- Covers the pump motor under a pool cleaner's roof when the shell is lifted off, and shuts in two foam floats. 4.5 l/s must pass upward through it.
- Datum: the motor's axis at mid-length. Depths are downward, y along the motor.
- Fixing: four bosses in the shell at x = ±95, y = ±141, ending at depth 28.5, for 4.2 mm screws from below.
- Motor: two clamp straps, round about the axis and 8.5 mm wide at the bottom, reach down to depth 38.6 at y = ±46.5.
- Foam: two blocks with feet at x = 41 to 49 on each side, y = ±135, standing at depth 28.5. They must not slide.
- Filter below: pockets reach up to depth 35 at |x| = 52 to 106. A spine at x = 0 comes up to depth 44.8 for |y| below 60.
- The spine may push up with about 400 N if the filter blinds. The motor's straps can take that force.
- 20,000 a year.

The motor hangs lower than the filter's pockets rise, so a flat screen can't pass between them. I make it a shallow trough, 208 × 298 mm and 2 mm thick. The middle lies at depth 44.5, under the straps, and the sides step up to 30.5, above the pockets.

The spine's push would bend a thin plate. Two pads stand right above the spine and end 0.3 mm under the straps. With 200 N each, they carry the force in compression. But their flat tops meet round straps, so only a few of their 16 mm touch. Pads 1.4 mm thick would touch on 5.3 × 1.4 mm: that is 27 MPa on average and 35 MPa at the middle, about the yield stress of PP, and they would crush there. So I make them 3.8 mm thick, which with their draft all but fills the 4 mm bar between two slots, from y = ±43 to ±47. About 3.2 × 3.8 mm then bear 16 MPa on average and 21 MPa at the middle.

The middle has 58 slots of 30 × 6 mm and the sides 26 of 40 × 12 mm. Together that is about 230 cm², and the water passes at 0.2 m/s. Short ribs beside the foam keep it from sliding inward. The ribs at its ends start at x = 41 and reach down to the trough's flank, so they stand across the whole of the 8 mm wide feet. Ribs that start at x = 48, on the flat sides, would catch only 1 to 1.6 mm of them, which soft foam can slip past.

PP is cheap, tough and indifferent to pool water. The mould parts along the stepped section, whose flanks lean, and fills from the middle. No slides are needed.

The part in CadQuery (millimetres):

```python
"""Motor screen. Z runs up from the pool's floor: the motor's axis lies at z = 166.5, and a depth d below it at z = 166.5 - d."""

from math import radians, tan
import cadquery as cq

DRAFT = 0.6  # degrees, on the ribs, the pads and the outer edge
LEAN = tan(radians(DRAFT))
BIG_CLEAR = 4.8
MOTOR_Z = 166.5
CAN_D = 70
CLAMP_Y = 46.5
LINER_T = 1.5
LINER_SQUEEZE = 0.3
STRAP_T = 2.4
STRAP_R = CAN_D / 2 + LINER_T - LINER_SQUEEZE
SCREEN_Z, SCREEN_LOW_Z, SCREEN_HALF, SCREEN_BOSS, SCREEN_T = 136, 122, (104, 149), (95, 141), 2
FOAM_X = 41
FOAM_FOOT_X = 49
FOAM_HALF = 135


def both_sides(points):
    """Half an outline and its mirror image."""
    return [*points, *[(-a, b) for a, b in reversed(points)]]


def oblong(x0, x1, y0, y1, z, corner=0):
    wire = cq.Wire.makePolygon([cq.Vector(*p) for p in [(x0, y0, z), (x1, y0, z), (x1, y1, z), (x0, y1, z)]], close=True)
    return wire.fillet2D(corner, wire.Vertices()) if corner else wire


def rib(x0, x1, y0, y1, tip, root, corner=0):
    """A rib, pad or pocket: the given size at its tip, drafted toward its root."""
    g = LEAN * abs(root - tip)
    sections = [oblong(x0, x1, y0, y1, tip, corner), oblong(x0 - g, x1 + g, y0 - g, y1 + g, root, corner and corner + g)]
    return cq.Workplane(obj=cq.Solid.makeLoft(sections, True))


def twice(body, shape):
    """Adds the shape at front and rear, or left and right."""
    return body.union(shape.rotate((0, 0, 0), (0, 0, 1), 180)).union(shape)


def screen_section(lift, low):
    """All that lies under the screen's section, lifted."""
    points = both_sides([(SCREEN_HALF[0] + 60, low), (SCREEN_HALF[0] + 60, SCREEN_Z + lift), (48 - lift * 0.55, SCREEN_Z + lift), (40 - lift * 0.55, SCREEN_LOW_Z + lift)])
    return cq.Workplane("XZ").polyline(points).close().extrude(200, both=True)


x, y = SCREEN_HALF
screen = screen_section(SCREEN_T, 100).cut(screen_section(0, 90))
screen = screen.intersect(rib(-x, x, -y, y, SCREEN_LOW_Z - 1, SCREEN_Z + SCREEN_T + 1, 6))

# ribs keep the foam in its place
for s in (-1, 1):
    screen = twice(screen, rib(FOAM_X - 1.6, FOAM_X - 0.3, s * 90 - 15, s * 90 + 15, SCREEN_Z + 7, SCREEN_LOW_Z + SCREEN_T + 0.2))

# across the whole feet, down to the flank
for s in (-1, 1):
    foot_y = s * (FOAM_HALF + 1)
    foot_rib = rib(FOAM_X, FOAM_FOOT_X + 13, foot_y - 0.6, foot_y + 0.6, SCREEN_Z + 7, SCREEN_LOW_Z + SCREEN_T)
    screen = twice(screen, foot_rib.cut(screen_section(1, 90)))

# pads, as thick as the bar between two slots allows, pass the filter's lift on to the motor
screen = twice(screen, rib(-8, 8, CLAMP_Y - 3.4, CLAMP_Y + 0.4, MOTOR_Z - STRAP_R - STRAP_T - 0.3, SCREEN_LOW_Z + 1))

low_slots = cq.Workplane("XY", origin=(0, 0, SCREEN_LOW_Z)).rarray(36, 10, 2, 29).box(30, 6, 3 * SCREEN_T)
high_slots = cq.Workplane("XY", origin=(0, 0, SCREEN_Z)).rarray(150, 20, 2, 13).box(40, 12, 3 * SCREEN_T)
screw_holes = (
    cq.Workplane("XY", origin=(0, 0, SCREEN_Z))
    .rarray(2 * SCREEN_BOSS[0], 2 * SCREEN_BOSS[1], 2, 2)
    .circle(BIG_CLEAR / 2)
    .extrude(1.5 * SCREEN_T, both=True)
)

result = screen.cut(low_slots).cut(high_slots).cut(screw_holes)
```
